Two soldering irons hang from one turning shaft, and this part joins them to it. The shaft is 12 mm in diameter and has a flat 5 mm from its axis. A clamp piece behind the shaft has M4 threads 10 mm to each side of the axis, to draw your part onto the flat. The iron brackets straddle a bar 22 mm high, and each is fixed from behind by one M4 screw. The user sets their centres anywhere from 34 to 76 mm from the axis. Each bracket loads the bar with up to 32 N, acting 45 mm ahead of its front face. The pair turns at 600°/s, and your part must stay inside a 100 mm radius. Tips must not drift as the load comes on. Yearly need is 300.

The irons hang ahead of the bar, so they twist it as well as bend it: 32 × 49 = 1.6 N m about its middle on each side. Stiffness matters more than strength. I choose C45 steel, with three times aluminium's modulus, for a bar only 8 mm thick.

The bar is 174 × 22 mm, milled from plate. Its corners swing at 88 mm radius. Its flat rear face lies on the shaft's flat, which sets the irons' direction without a key. Two M4 clearance holes at ±10 mm take the clamp screws.

A 4.5 mm slot on each side lets a bracket's screw move from 24 to 78 mm, a little past the range at both ends. Bending at the clamp hole is 32 × 66 / 640 = 3.3 MPa, so strength is ample. How far the slotted lengths twist is to be tested. Nickel plating protects the sliding faces from flux.

The part in build123d (millimetres):

```python
"""Crossbar."""

import math
from build123d import *

X = Vector(1, 0, 0)
Y = Vector(0, 1, 0)
CUT = Mode.SUBTRACT


def grid(xs, ys, zs):
    """Every point that the given values make; each may be one number or several."""
    xs, ys, zs = (v if isinstance(v, (list, tuple)) else [v] for v in (xs, ys, zs))
    return [Vector(x, y, z) for x in xs for y in ys for z in zs]


def both(half, middle=0):
    return [middle - half, middle + half]


CLEARANCE = {3: 3.4, 4: 4.5, 5: 5.5, 6: 6.6, 8: 9}
SHAFT_FLAT_Y = 5
BAR_L = 174
BAR_H = 22
BAR_T = 8
BAR_SLOT = (24, 78)
HUB_SCREWS = grid(both(10), -SHAFT_FLAT_Y - BAR_T, 0)


def facing(points, way):
    """A place at each point, whose -z runs along way."""
    return [Plane(origin=p, z_dir=-Vector(way)).location for p in points]


def rounds(points, way, d, length, mode=Mode.ADD):
    """A cylinder from each point along way."""
    with Locations(*facing(points, way)):
        Cylinder(d / 2, length, align=(Align.CENTER, Align.CENTER, Align.MAX), mode=mode)


def outline(corners, plane=Plane.XY):
    """A closed sketch through corners (u, v) or (u, v, radius)."""
    with BuildSketch(plane) as sketch:
        Polygon(*[c[:2] for c in corners], align=None)
        for radius in sorted({c[2] for c in corners if len(c) > 2}):
            at = [c[:2] for c in corners if c[2:] == (radius,)]
            fillet([v for v in sketch.vertices() if any(math.dist((v.X, v.Y), c) < 1e-4 for c in at)], radius)
    return sketch.sketch


def oblong(us, vs, radius):
    return [(us[0], vs[0], radius), (us[1], vs[0], radius), (us[1], vs[1], radius), (us[0], vs[1], radius)]


def prism(corners, along, span, mode=Mode.ADD):
    """An outline extruded over span: along X it is drawn as (y, z), along Y as (x, z), along Z as (x, y)."""
    plane = Plane.YZ if along == X else Plane.XZ if along == Y else Plane.XY
    extrude(outline(corners, Plane(along * span[0], plane.x_dir, plane.z_dir)), abs(span[1] - span[0]), along * (span[1] - span[0]), mode=mode)


def drill(points, way, d, depth):
    rounds(points, way, d, depth, CUT)


def clear(points, way, m, depth):
    drill(points, way, CLEARANCE[m], depth)


def slots(points, way, along, width, travel, depth):
    """Round-ended slots whose ends' centres lie travel apart."""
    with BuildSketch(*[Plane(p, Vector(along), Vector(way)) for p in points]) as sketch:
        SlotCenterToCenter(travel, width)
    extrude(sketch.sketch, depth, way, mode=CUT)


face = -SHAFT_FLAT_Y - BAR_T
with BuildPart() as bar:
    prism(oblong(both(BAR_L / 2), both(BAR_H / 2), 1), Y, (face, -SHAFT_FLAT_Y))
    slots(grid(both(sum(BAR_SLOT) / 2), face, 0), Y, X, CLEARANCE[4], BAR_SLOT[1] - BAR_SLOT[0], BAR_T)
    clear(HUB_SCREWS, Y, 4, BAR_T)

result = bar.part
```
